A gantry's vertical ram slides in a square tower, and this wall of the tower carries its four guide blocks. Measured from the middle of the wall's foot, the blocks are centred 33 mm to either side, at heights of 85 and 257 mm. Each is 44 mm wide, with a steel body 50.5 mm long, and has four M5 threads 6 mm deep, 32 mm apart across and 36 mm up. One of the ram's two rails stays loose until all four blocks are screwed tight, and so takes its place from them. In an emergency stop the lower pair is pushed sideways with 9.6 kN. The neighbouring walls, 315 mm high, close against the edges 88 mm to either side. A deck lies below, and two 12 mm ribs stand outside, centred 75 mm to either side. Forty are needed a year.

The sideways push settles the main feature. Eight M5 screws at about 7 kN of preload and 0.15 friction hold 8.4 kN, less than the 9.6 kN. So a tongue 22 mm wide and 3 mm high stands between the two rows of blocks, and their inner flanks bear on it. Even with the whole push on one block, the pressure is 9,600 / (50.5 × 3) = 63 MPa, which aluminium 6061-T6 bears.

The wall is milled from plate, since the tongue has to be left standing. It is 15 mm thick, which gives the M6 edge threads for the neighbouring walls and the deck 4.5 mm of metal on each side. The block screws are sunk 6 mm from outside, and those for the ribs from inside. Two reamed 6 mm holes in the foot locate the wall on the deck.

The model, in build123d:

```python
"""Left wall. The datum flanks of the ram's four guide blocks bear on its tongue.

The origin is the middle of the foot, on the inner face; y is up, and z points out of the tower.
"""

from types import SimpleNamespace
from build123d import *

UP = (0, 0, 1)
DOWN = (0, 0, -1)
LEFT = (-1, 0, 0)
RIGHT = (1, 0, 0)
FRONT = (0, -1, 0)
STANDING = (Align.CENTER, Align.CENTER, Align.MIN)
PITCH = {4: 0.7, 5: 0.8, 6: 1, 8: 1.25, 10: 1.5, 12: 1, 16: 1.5}  # M12 and M16 are the fine threads of switches and sockets
CLEARANCE = {4: 4.5, 5: 5.5, 6: 6.6, 8: 9, 10: 11}
COUNTERBORE = {5: 10, 6: 11, 8: 14}
SINK = {5: 6, 6: 7, 8: 9}  # depth of a counterbore
BLIND = 15  # depth of thread in blind holes
DOWEL = 6
DOWEL_DEPTH = 9
BLOCK_W = 44
BLOCK_H = 30
BLOCK_HOLES = [(x, y) for x in (-18, 18) for y in (-16, 16)]
DECK_T, DECK_SINK = 19, 8  # the plates that lie on the X and Y blocks, faced on both sides, and their counterbores
SEAT_T = 8
LARGE = SimpleNamespace(  # Z: 110 mm servo of 1.5 kW with a brake, on a 115 mm two-stage reducer
    torque=4.8, efficiency=0.94, stages=(4, 5), teeth=30, hub=52, key=(10, 8, 36), key_z=-33.5, collar=42, washer_t=8, end_screw=(10, 25, 22),
    frame=115, spigot=110, circle=130, bolt=8, shaft=32, flange=14, barrel=108, nose=52, ring=80, ring_bore=90, adapter=48,
    bearing=(35, 62, 18), motor=110, motor_spigot=95, motor_circle=130, motor_bolt=8, motor_flange=11, motor_body=108, tail=72,
    stator=98, rotor=56, stack=(25, 84), brake_d=88, brake=(108, 116, 124, 174), cap=(84, 24), socket_z=112,
    deck=15, plate=(160, 125, 20), slots=((-68, 68), (-42, 0, 42)))
SPAN = 2150
POST = 140
COLUMN_LENGTH = 1450
FOOT_T = 15
CAP_T = 12
X_RAIL_Y = 57
CAP_Z = FOOT_T + COLUMN_LENGTH
RUNWAY_Z = CAP_Z + 2 * CAP_T + POST / 2
X_SEAT_Z = RUNWAY_Z + POST / 2 + SEAT_T
BRIDGE_X = 120
BEAM = 100
BEAM_X = 200
PAD_T = 11
Y_RAIL_X = 220
Y_RAIL = (-865, 975)
END_PLATE_Z = X_SEAT_Z + BLOCK_H
BEAM_Z = END_PLATE_Z + DECK_T + PAD_T + BEAM / 2
Y_SEAT_Z = BEAM_Z + BEAM / 2 + SEAT_T
CARRIAGE_Y = -20
RAM = 100
Y_BLOCKS = (-45, 150)
TOWER_T, TOWER_H, TOWER_SCREWS = LARGE.deck, 315, (35, 118, 201, 284)
TOWER_IN = RAM / 2 + SEAT_T + BLOCK_H
SIDE_FOOT_SCREWS, END_FOOT_SCREWS, TOWER_DOWELS = (-56, 0, 56), (-60, 60), (-28, 28)
RIB_Y = 75
RIB_WALL_SCREWS = (100, 215)
Z_BLOCKS = (85, 257)
TONGUE, TONGUE_H = (45, 297), 3  # on the left wall, between the two rows of Z blocks
BASE_Z = Y_SEAT_Z + BLOCK_H
TOWER_Z = BASE_Z + DECK_T
Z_RAIL_Y = 33
Z_RAIL = (1060, 2195)


def facing(way, *points):
    """Places at these points, with z along way: out of the face that holes go into."""
    return [Plane(origin=p, z_dir=way).location for p in points]


def grid(xs, ys, z=0.0, way=UP):
    return facing(way, *[(x, y, z) for x in xs for y in ys])


def within(frames, places):
    return [frame * place for frame in frames for place in places]


def sunk(places, depth):
    return [place * Pos(0, 0, -depth) for place in places]


def seen_from(frame, places):
    """Places of the product in the coordinates of the piece that stands at frame."""
    return [frame.inverse() * place for place in places]


def both(size):
    return -size, size


def middle(span):
    return (span[0] + span[1]) / 2


def length(span):
    return span[1] - span[0]


RUNWAYS = [Pos(0, y, RUNWAY_Z) for y in both(SPAN / 2)]
X_SEATS = sunk(RUNWAYS, RUNWAY_Z - X_SEAT_Z)
X_RAILS = within(X_SEATS, [Pos(0, y, 0) for y in both(X_RAIL_Y)])
NIPPLES_OUT = (180, 0)  # the two blocks of a rail turn their grease nipples away from each other
BRIDGE = Pos(BRIDGE_X, 0, 0)
X_BLOCKS = within(X_RAILS, [Pos(BRIDGE_X + x, 0, 0) * Rot(0, 0, turn) for x, turn in zip(both(BEAM_X), NIPPLES_OUT)])
Y_RAILS = [BRIDGE * Pos(x, middle(Y_RAIL), Y_SEAT_Z) * Rot(0, 0, 90) for x in both(Y_RAIL_X)]
CARRIAGE = BRIDGE * Pos(0, CARRIAGE_Y, 0)
Y_GUIDE_BLOCKS = within(Y_RAILS, [Pos(CARRIAGE_Y + y - middle(Y_RAIL), 0, 0) * Rot(0, 0, turn) for y, turn in zip(Y_BLOCKS, NIPPLES_OUT)])
FRONT_WALL, RIGHT_WALL, BACK_WALL, LEFT_WALL = [CARRIAGE * Rot(0, 0, a) * Pos(0, -TOWER_IN, TOWER_Z) * Rot(90, 0, 0) for a in (0, 90, 180, 270)]
Z_SEAT = CARRIAGE * Pos(-RAM / 2 - SEAT_T, 0, middle(Z_RAIL)) * Rot(0, -90, 0)
Z_RAILS = [Z_SEAT * Pos(0, y, 0) for y in both(Z_RAIL_Y)]
TONGUE_W = 2 * Z_RAIL_Y - BLOCK_W
Z_GUIDE_BLOCKS = within(Z_RAILS, [Pos(TOWER_Z + h - middle(Z_RAIL), 0, 0) * Rot(0, 0, turn) for h, turn in zip(Z_BLOCKS, NIPPLES_OUT)])
X_BLOCK_SCREWS, Y_BLOCK_SCREWS, Z_BLOCK_SCREWS = [within(blocks, facing(UP, *[(x, y, BLOCK_H + grip) for x, y in BLOCK_HOLES])) for blocks, grip in (
    (X_BLOCKS, DECK_T - DECK_SINK), (Y_GUIDE_BLOCKS, DECK_T - DECK_SINK), (Z_GUIDE_BLOCKS, TOWER_T - SINK[5]))]
RIB_HOLES = grid(both(RIB_Y), RIB_WALL_SCREWS, 0, DOWN)
SIDE_FOOT_HOLES, END_FOOT_HOLES, SIDE_DOWEL_HOLES = [grid(xs, [0], TOWER_T / 2, FRONT) for xs in (SIDE_FOOT_SCREWS, END_FOOT_SCREWS, TOWER_DOWELS)]
SIDE_EDGE_HOLES = grid([-TOWER_IN], TOWER_SCREWS, TOWER_T / 2, LEFT) + grid([TOWER_IN], TOWER_SCREWS, TOWER_T / 2, RIGHT)


def holes_in(frame, screws, under_head):
    """The mouths of these screws' holes in the piece at frame; its face lies so far under their heads."""
    return seen_from(frame, sunk(screws, under_head))


LEFT_WALL_HOLES = holes_in(LEFT_WALL, Z_BLOCK_SCREWS, -SINK[5])


def drilled(places, d, depth=None):
    with Locations(*places):
        Hole(d / 2, depth)


def tapped(places, size, depth=None):
    """Tapped through, or blind to a depth, with the drill two pitches deeper."""
    drilled(places, size, depth)
    if depth:
        drilled(places, size - PITCH[size], depth + 2 * PITCH[size])


def dowelled(places):
    """Blind and reamed; the drill goes a little deeper than the reamer, and leaves its point."""
    r, floor = DOWEL / 2 - 0.1, DOWEL_DEPTH + 0.5
    drilled(places, DOWEL, DOWEL_DEPTH)
    drilled(places, 2 * r, floor)
    with Locations(*sunk(places, floor + 0.6 * r)):
        Cone(0, r, 0.6 * r, align=STANDING, mode=Mode.SUBTRACT)


def counterbored(places, size, depth=None):
    drilled(places, CLEARANCE[size])
    drilled(places, COUNTERBORE[size], depth or SINK[size])


def slab(xs, ys, zs, mode=Mode.ADD):
    with Locations((middle(xs), middle(ys), middle(zs))):
        Box(length(xs), length(ys), length(zs), mode=mode)


def side_wall():
    slab(both(TOWER_IN), (0, TOWER_H), (0, TOWER_T))
    counterbored(RIB_HOLES, 6)
    tapped(SIDE_EDGE_HOLES + SIDE_FOOT_HOLES, 6, BLIND)
    dowelled(SIDE_DOWEL_HOLES)


with BuildPart() as part:
    side_wall()
    with BuildSketch(), Locations((0, middle(TONGUE))):
        SlotOverall(length(TONGUE), TONGUE_W, rotation=90)
    extrude(amount=-TONGUE_H)
    counterbored(LEFT_WALL_HOLES, 5)

result = part.part
```
